Two stepper motors in each instrument drive lead screws along a plate stage; each needs a mount, 1,200 a year in all. Take the motor's axis as datum, with x along the screw from the motor's front face.

The motor is 35 mm square, with a 22 mm pilot 2 mm high and four M3 threads on a 26 mm square. Its axis runs 8 mm above a 6 mm thick plate, so the body hangs in a window in that plate. The window is 44 mm wide and reaches at least 10 mm past the motor's face. The plate has two M3 threads at x 4, 26 mm to either side of the axis.

Thrust reaches 63 N in either direction if the stage jams. The mount sits in a dark optical chamber at up to 50 °C, where reflections are unwelcome.

With the axis only 8 mm above the plate, an ordinary foot under the motor has no room. I hang a flat face in the window and give it an ear at each side that rests on the plate.

The bracket is 8 mm thick and milled from 6061 bar, so the motor's seat and the seating faces of the ears come out square to each other. The face is 36 mm square and leaves 4 mm at each side of the window. The ears reach 30 mm from the axis and are 8 mm high.

At 63 N, each ear carries 31.5 N on an 8 mm arm: 252 N·mm on a section of 85 mm³, or 3 MPa. The same thrust tips the bracket with 504 N·mm, which two M3 screws hold easily at about 63 N each.

The 22.2 mm bore centres the motor. Fillets of 3.2 mm join ears to face, and black anodising cuts reflections.

The model, in OpenSCAD:

```openscad
// Motor bracket.

$fn = 96;

eps = 0.01;

CLEAR = 3.4;
LEAD_H = 8;
MOTOR_HOLES = 26;
MOTOR_PILOT = 22;
BRACKET_T = 8;
BRACKET_HALF = 18;
EAR_Y = 26;
EAR_H = 8;
EAR_END = EAR_Y + 4;


// A hole along z, open at both ends.
module drill(d, depth) {
    translate([0, 0, -eps])
        cylinder(d = d, h = depth + 2 * eps);
}


// A plate with an ear at each side, BRACKET_T thick along x.
module eared(half, low, high, ear_half, ear_low, ear_high, x0, r) {
    translate([x0, 0, 0])
        rotate([90, 0, 90])
            linear_extrude(BRACKET_T)
                // inner corners, where the ears meet the plate
                offset(r = -r) offset(delta = r)
                    union() {
                        // outer corners of the plate
                        offset(r = r) offset(delta = -r)
                            translate([-half, low])
                                square([2 * half, high - low]);
                        translate([-ear_half, ear_low])
                            square([2 * ear_half, ear_high - ear_low]);
                    }
}


module bracket() {
    difference() {
        eared(BRACKET_HALF, -BRACKET_HALF, BRACKET_HALF,
              EAR_END, -LEAD_H, EAR_H - LEAD_H, 0, 3.2);

        // motor pilot and screws
        rotate([90, 0, 90]) {
            drill(MOTOR_PILOT + 0.2, BRACKET_T);
            for (y = [-1, 1], z = [-1, 1])
                translate([y * MOTOR_HOLES / 2, z * MOTOR_HOLES / 2, 0])
                    drill(CLEAR, BRACKET_T);
        }

        // ear screws
        for (side = [-1, 1])
            translate([BRACKET_T / 2, side * EAR_Y, -LEAD_H])
                drill(CLEAR, EAR_H);
    }
}


bracket();
```
